Design the lid over the control board on a contactor's side. Heights are from the mounting panel, depths forward from the body's axis.

- The body is round, of 26.2 mm radius; from 41 mm up, a band of about 28.8 mm radius stands out.
- The board, 37.4 x 22 x 1 mm, is centred at height 28 mm with its front face at depth 31.8 mm. It rests on two bosses at x = ±15.2 mm, height 26.3 mm, and must be clamped there.
- Two 2.6 mm screws, 12 mm long, pass lid and board into the bosses.
- Solder tails stand up to 1 mm out of the board's front.
- Four leads, 2.35 mm across, run up over the band at x = ±1.35, 12.25 and 14.95 mm. A pull on them mustn't reach the solder, and they can't be threaded through holes.
- Room: forward to 40 mm. Self-extinguishing. 200,000 a year.

The lid has to clamp a board and grip four leads with two screws and no further pieces. A moulded shell in flame-retardant PA6-GF30 does both.

It is 41.6 x 28.4 mm outside with 1.5 mm walls, and its face lies at depth 34.5 mm. Two stand-offs, 1.2 mm high, press the board on the bosses round the screws and keep the face clear of the solder tails.

The rim is cut to the body and the band with 0.2 mm of play. Where it steps from one to the other it slopes by 5 degrees, so that the mould's halves can shut off against each other.

Each lead has its own slot in the top wall, open to the rim, so it is laid in and not threaded. The slot is 2.0 mm wide for a 2.35 mm lead, and the band pushes the lead home as the screws draw the lid on. The slot's sides open by 5 degrees toward the rim, and its mouth flares so that no edge cuts the insulation.

The part in CadQuery (millimetres):

```python
"""Cover."""

import cadquery as cq
from math import radians, sqrt, tan

DRAFT = 0.6
PLAY = 0.2
BLEND = 0.5  # moulded corners
BODY_R, HOUSING_H = 26.5, 51.5
SCREW_PITCH, SCREW_Z = 30.4, 26.3
SCREW_HEAD_D = 4.9
TOP = 53
BAND_H = 12
BAND_R = 29
BAND_DRAFT = 1.5
COVER_W, COVER_H, COVER_Z, COVER_Y, COVER_EDGE, COVER_DRAFT = 41.6, 28.4, 29.2, -34.5, 1.2, 1
COVER_WALL, COVER_DEPTH, STANDOFF_H, SCREW_HOLE = 1.5, 17.5, 1.2, 2.9
NOTCH_PITCH, CONTROL_NOTCH_X = 2.7, 13.6
NOTCH_W, NOTCH_DRAFT, NOTCH_FLARE, FLARE_ANGLE = 2, 5, 0.4, 30  # each lead is squeezed in a slot of its own
LEAD_D = 2.35
BAND_Z = TOP - BAND_H
SIDES = (-1, 1)
SCREWS_X = [side * SCREW_PITCH / 2 for side in SIDES]


def lean(height, angle=DRAFT):
    return height * tan(radians(angle))


def body_r(z):
    return BODY_R - lean(z)


def band_r(z):
    return BAND_R - lean(HOUSING_H - z, BAND_DRAFT)


def turned(*points):
    """A body of revolution about z from its half section (r, z)."""
    return cq.Workplane("XZ").polyline(points).close().revolve(360, (0, 0, 0), (0, 1, 0))


def cover_room():
    """The cover's inside; the cover lies face up, with y up in the product."""
    outline = cq.Sketch().rect(COVER_W - 2 * COVER_WALL, COVER_H - 2 * COVER_WALL).vertices().fillet(2 * BLEND)
    return (
        cq.Workplane("XY", origin=(0, 0, -COVER_DEPTH))
        .placeSketch(outline)
        .extrude(COVER_DEPTH - COVER_WALL, taper=COVER_DRAFT)
        .faces(">Z").edges().fillet(BLEND)
    )


COVER_PLACE = cq.Location((0, COVER_Y, COVER_Z), (90, 0, 0))
COVER_TOP = COVER_Z + COVER_H / 2 - lean(COVER_Y + COVER_DEPTH + BAND_R, COVER_DRAFT)
NOTCH_Z = COVER_TOP - (COVER_WALL + NOTCH_FLARE) / 2
NOTCH_R = band_r(NOTCH_Z) + LEAD_D / 2
COIL_NOTCH, CONTROL_NOTCH = [[(x, -sqrt(NOTCH_R**2 - x**2)) for x in (mid - NOTCH_PITCH / 2, mid + NOTCH_PITCH / 2)]
                             for mid in (0, CONTROL_NOTCH_X)]


def lead_slot(at):
    """The strain relief: the band pushes a lead home as the cover goes on. The mouth flares, so that no edge cuts the lead."""
    r = NOTCH_W / 2
    mouth = r + lean(LEAD_D, NOTCH_DRAFT)
    return (
        cq.Workplane("XY", origin=(at[0], at[1], COVER_TOP - NOTCH_FLARE))
        .moveTo(-r, 0)
        .threePointArc((0, -r), (r, 0))
        .lineTo(mouth, LEAD_D)
        .lineTo(-mouth, LEAD_D)
        .close()
        .extrude(-COVER_WALL)
        .faces(">Z").wires().toPending()
        .extrude(2 * NOTCH_FLARE, taper=-FLARE_ANGLE)
        .faces(">Z").wires().toPending()
        .extrude(COVER_H / 2)
    )


def cover_seat():
    """What the cover's rim is cut to: the body, the band, and a slot for each lead."""
    step, end = BAND_Z - 2 * PLAY, COVER_Z + COVER_H
    root = step - lean(band_r(step) - body_r(step), NOTCH_DRAFT)  # the mould shuts off on this step
    seat = turned((0, 0), (body_r(0) + PLAY, 0), (body_r(root) + PLAY, root), (band_r(step) + PLAY, step), (band_r(end) + PLAY, end), (0, end))
    for at in COIL_NOTCH + CONTROL_NOTCH:
        seat = seat.union(lead_slot(at))
    return cq.Workplane(obj=seat.val().moved(COVER_PLACE.inverse))


cover = (
    cq.Workplane("XY", origin=(0, 0, -COVER_DEPTH))
    .placeSketch(cq.Sketch().rect(COVER_W, COVER_H).vertices().fillet(COVER_EDGE + BLEND))
    .extrude(COVER_DEPTH, taper=COVER_DRAFT)
    .faces(">Z").edges().fillet(COVER_EDGE)
    .cut(cover_room())
)

screws = [(x, SCREW_Z - COVER_Z) for x in SCREWS_X]
standoff_plane = cq.Workplane("XY", origin=(0, 0, -COVER_WALL - STANDOFF_H))
standoffs = standoff_plane.pushPoints(screws).circle(SCREW_HEAD_D / 2).extrude(STANDOFF_H)
holes = standoff_plane.pushPoints(screws).circle(SCREW_HOLE / 2).extrude(COVER_DEPTH, combine=False)

result = cover.union(standoffs).cut(holes).cut(cover_seat())
```
